This plate is the floor of a quadrotor's centre frame, 22 mm under a power board; 200 are needed a year. From its centre, in mm, it locates four arm posts with 5 mm spigots at (±46.0, ±27.6), each pushing sideways with 255 N, and takes M3 leg-fork screws at (±65, ±5.5), with the 20 mm wide forks hanging down outboard of x = ±69. It also takes 6 mm arm locks at (±52.8, ±68.8), 2.2 mm clip screws at (±63.1, ±46.5), (±68.1, ±51.4), (±21.2, ±86.1) and (±21.2, ±93.1), M2.5 hanger screws at x = ±22.5 and ±37.5 on y = -78 and -22, M2.5 transmitter screws at (-71.1, 27.9) and (-75.3, 46.3), and press-in M3 standoffs for 4.2 mm holes at (±11, 72) and (±11, 96), which carry 1.9 kg; arms sweep close over the hanger screws, and leads must pass through the middle.

The hard load is 255 N from each post. In 2 mm sheet, a 4.95 mm spigot that enters 1.8 mm bears at 255 / (4.95 x 1.8) = 29 MPa, which glass-epoxy carries. It also doesn't conduct, which matters under a power board.

The plate is flat, so it is drilled and routed from FR4 sheet. The post holes are reamed to 5 mm, because they set the arms' pivots.

The hanger holes are countersunk from above, so that their heads lie flush under the sweeping arms. All other screw holes are plain.

A 24 mm wide notch in each side lets the leg fork hang through. Five windows with 6 mm corners save weight and pass the leads. They keep clear of the posts: the nearest window edge is 13 mm from the edge of a post hole.

The part in build123d (millimetres):

```python
"""Lower plate."""

from build123d import *

BASE = (Align.CENTER, Align.CENTER, Align.MIN)
CLEAR = {2: 2.4, 2.5: 2.9, 3: 3.4, 4: 4.5}  # clearance holes by thread
SUNK_D, SUNK_HOLE = {2.5: 5.6, 3: 6.7}, {2.5: 3, 3: 3.4}  # heads of ISO 10642 screws, and the holes under them
ARM_Z, PLATE_GAP, PLATE_T = 212, 22, 2
LOWER_Z = ARM_Z - PLATE_GAP / 2 - PLATE_T
PLATE_QUARTER = [(33, 101), (57, 99), (57, 85), (78, 62), (76, 55), (94, 25)]
LOWER_WINDOWS = [((0, 4), 30, 36), ((0, -60), 26, 56), ((0, 45), 26, 26), ((-42, 0), 24, 24), ((42, 0), 24, 24)]  # lightening and lead ways
POST_SPIGOT = (5, 1.8)
ARMS = {"front right": 225, "front left": 315, "rear left": 45, "rear right": 135}
HANDS = [1, -1, 1, -1]  # 1: the rotor turns, and the arm folds, anticlockwise
TUBE_D = 16
FOLD, FOLD_R, FOLD_OFFSET = 45, 52, 13
CLIP_R = 81
CLIP_SCREWS = (3.5, 11.8)
STOW_R = 114  # where a second clip takes the folded arm
LOCK_R = 86
LOCK_D = 6
LOCK_GAP = 0.3
LOCK_HOLE = 6.2
FORK_W = 20
FORK_BACK = (60, 70)
FORK_SCREWS = [(65, -5.5), (65, 5.5)]
RAIL_X = 30
HANGER_Y = (-78, -22)
HANGER_SCREW = 7.5
PACK_SCREW_X = 11
PACK_SCREW_Y = (72, 96)
PACK_NUT_HOLE = 4.2
VIDEO_SIZE = (30, 22, 18)
VIDEO_R = 78
VIDEO_ASIDE = 25.5
VIDEO_SCREWS = [(-8, 5), (8, -5)]  # the transmitter hangs under the lower plate in the open air, which cools its metal case


def on_arm(k, along, aside):
    """A point of arm k on the plates; aside counts toward the side that the arm folds to."""
    p = Vector(along, aside * HANDS[k]).rotate(Axis.Z, list(ARMS.values())[k])
    return (p.X, p.Y)


def folded(k, along, aside, angle=FOLD):
    """Where that point of arm k lies once the arm has swung about its post."""
    p = Vector(along - FOLD_R, aside + FOLD_OFFSET).rotate(Axis.Z, angle)
    return on_arm(k, FOLD_R + p.X, p.Y - FOLD_OFFSET)


def both_sides(half):
    """A closed outline from its half on +y."""
    return [*half, *[(x, -y) for x, y in reversed(half)]]


POSTS = [on_arm(k, FOLD_R, -FOLD_OFFSET) for k in range(4)]
FORK_HOLES = [(s * x, s * y) for s in (-1, 1) for x, y in FORK_SCREWS]
CLIP_HOLES = [on_arm(k, CLIP_R + s * CLIP_SCREWS[0], -CLIP_SCREWS[1]) for k in range(4) for s in (-1, 1)]
CLIP_HOLES += [folded(k, STOW_R + s * CLIP_SCREWS[0], CLIP_SCREWS[1]) for k in range(4) for s in (-1, 1)]
LOCKS = [on_arm(k, LOCK_R, (TUBE_D + LOCK_D) / 2 + LOCK_GAP) for k in range(4)]
HANGERS = [(x, y) for y in HANGER_Y for x in (RAIL_X, -RAIL_X)]
HANGER_HOLES = [(x + s * HANGER_SCREW, y) for x, y in HANGERS for s in (-1, 1)]
PACK_SCREWS = [(x, y) for y in PACK_SCREW_Y for x in (PACK_SCREW_X, -PACK_SCREW_X)]
VIDEO = Rot(0, 0, ARMS["rear right"]) * Pos(VIDEO_R, VIDEO_ASIDE, LOWER_Z - VIDEO_SIZE[2])
VIDEO_HOLES = [tuple((VIDEO * Pos(x, y)).position)[:2] for x, y in VIDEO_SCREWS]
PLATE_OUTLINE = both_sides([*[(x, y) for x, y in reversed(PLATE_QUARTER)], *[(-x, y) for x, y in PLATE_QUARTER]])


def drill(points, d, z0, z1):
    """Upright holes from z0 to z1, in the part being built."""
    with Locations(*[(x, y, z0) for x, y in points]):
        Cylinder(d / 2, z1 - z0, align=BASE, mode=Mode.SUBTRACT)


def up_to(points, z):
    return [Pos(x, y, z) for x, y in points]


with BuildPart() as plate:
    with BuildSketch() as outline:
        Polygon(*PLATE_OUTLINE, align=None)
        with Locations((-FORK_BACK[1] - 29, 0), (FORK_BACK[1] + 29, 0)):
            RectangleRounded(60, FORK_W + 4, 2, mode=Mode.SUBTRACT)  # the leg forks hang through
        fillet([v for v in outline.vertices() if abs(v.Y) > FORK_W], 2)
        for at, w, h in LOWER_WINDOWS:
            with Locations(at):
                RectangleRounded(w, h, 6, mode=Mode.SUBTRACT)
    extrude(amount=PLATE_T)
    drill(POSTS, POST_SPIGOT[0], 0, PLATE_T)
    drill(FORK_HOLES, CLEAR[3], 0, PLATE_T)
    drill(VIDEO_HOLES, CLEAR[2.5], 0, PLATE_T)
    with Locations(*up_to(HANGER_HOLES, PLATE_T)):
        CounterSinkHole(SUNK_HOLE[2.5] / 2, SUNK_D[2.5] / 2, counter_sink_angle=90)  # the arm clamps swing over them
    drill(PACK_SCREWS, PACK_NUT_HOLE, 0, PLATE_T)
    drill(CLIP_HOLES, CLEAR[2], 0, PLATE_T)
    drill(LOCKS, LOCK_HOLE, 0, PLATE_T)

result = plate.part
```
